- A 3 mm steel ball holds sockets on a wrench's drive square. This part keeps the ball from falling out.
- Datum: the flat of the square, depth measured inward.
- Seat: 4.0 mm across and 1.3 mm deep, in steel at 52 HRC that can't be reshaped. Below it the ball's hole is 3.1 mm.
- At rest the ball's centre is 0.8 mm deep, so that it stands 0.7 mm proud. It must also sink flush, 0.7 mm further in.
- Nothing may stand above the flat, where the socket slides.
- The ball presses outward with 12 N. A release button let go suddenly may make it strike with an estimated 300 to 750 N.
- Goes in last, over the ball; 50,000 a year.

Since the hard square can't be formed over the ball, the lip has to be a separate ring, pressed in flush. It is 4.05 mm across for the 4.0 mm seat and 1.3 mm long, with a small lead at the inner end. A knurl lets the softer ring take up scatter in the hardened hole.

The bore is 3.2 mm, a little over the ball's hole, because it closes as the ring goes in. It ends in a 2.84 mm mouth with its edge 0.15 mm deep, which may close to about 2.79 mm in the same way. The ball rests on the ramp of the button's pin with 0.7 mm showing, and has 0.1 to 0.17 mm of play before that edge. The cone behind the lip is simply the 118° point of the drill.

Free-cutting 11SMnPb30 suits an automatic lathe: turn, knurl, drill, part off, then blacken. The press fit should hold about 280 N. That is ample for 12 N, but 20 to 470 N short of the estimated blow from a snapped button. Until the button has a stop of its own, the ball halts it on this ring, and can drive the ring out.

So the ring relies on a stop for the button itself, which is asked of the designers of the button and the drive square. A 0.7 mm wire ring fits in a groove 0.35 mm deep, half the wire, in the button's 6.8 mm bore, 0.5 mm below the rim. It catches a shoulder on the button, which keeps its 6.6 mm for the lowest 0.8 mm and is turned down to 5.2 mm above. The button must stop at its present height, or at most 0.2 mm higher: the ramp moves the ball 0.7 mm for 1.5 mm of the button, so 0.2 mm there uses up the ball's 0.1 mm of play.

Only the ball's own blow then reaches the ring. The ball weighs 0.11 g to the button's 1.6 g and moves at under half its speed, so it has about 1.5% of the energy. The force goes with the root of that, which leaves about an eighth of the blow: 40 to 95 N, within the 280 N. The fit must still be tested with the button let go suddenly.

The model, in FreeCAD:

```python
"""Ball retainer."""

import math
import FreeCAD as App
import Part
from FreeCAD import Vector

BALL_D = 3
SQUARE = 6.3
BALL_HOLE = 3.1
BALL_PROUD = 0.7
DRILL_POINT = 118
POINT = 0.5 / math.tan(math.radians(DRILL_POINT / 2))  # the length of a drill's point, as a share of its diameter
RETAINER_D, RETAINER_L, RETAINER_TIGHT, MOUTH_D = 4, 1.3, 0.05, 2.84
BALL_PLAY = 0.17  # from the ball at rest to the mouth's edge, so that the ball doesn't stop the button; at least 0.1 once the ring is in
RETAINER_BORE = BALL_HOLE + 0.1  # it closes a little as the ring goes in
BALL_OUT = (SQUARE - BALL_D) / 2 + BALL_PROUD
LIP = SQUARE / 2 - BALL_OUT - BALL_PLAY - math.sqrt(BALL_D ** 2 - MOUTH_D ** 2) / 2

r, mouth = (RETAINER_D + RETAINER_TIGHT) / 2, MOUTH_D / 2
profile = Part.makePolygon([
    Vector(mouth, 0, 0),
    Vector(r, 0, 0),
    Vector(r, 0, RETAINER_L - 0.2),
    Vector(r - 0.1, 0, RETAINER_L),
    Vector(RETAINER_BORE / 2, 0, RETAINER_L),
    Vector(RETAINER_BORE / 2, 0, LIP + POINT * (RETAINER_BORE - MOUTH_D)),
    Vector(mouth, 0, LIP),
    Vector(mouth, 0, 0),
])
ring = Part.Face(profile).revolve(Vector(0, 0, 0), Vector(0, 0, 1), 360)

result = ring
Part.show(result)
```
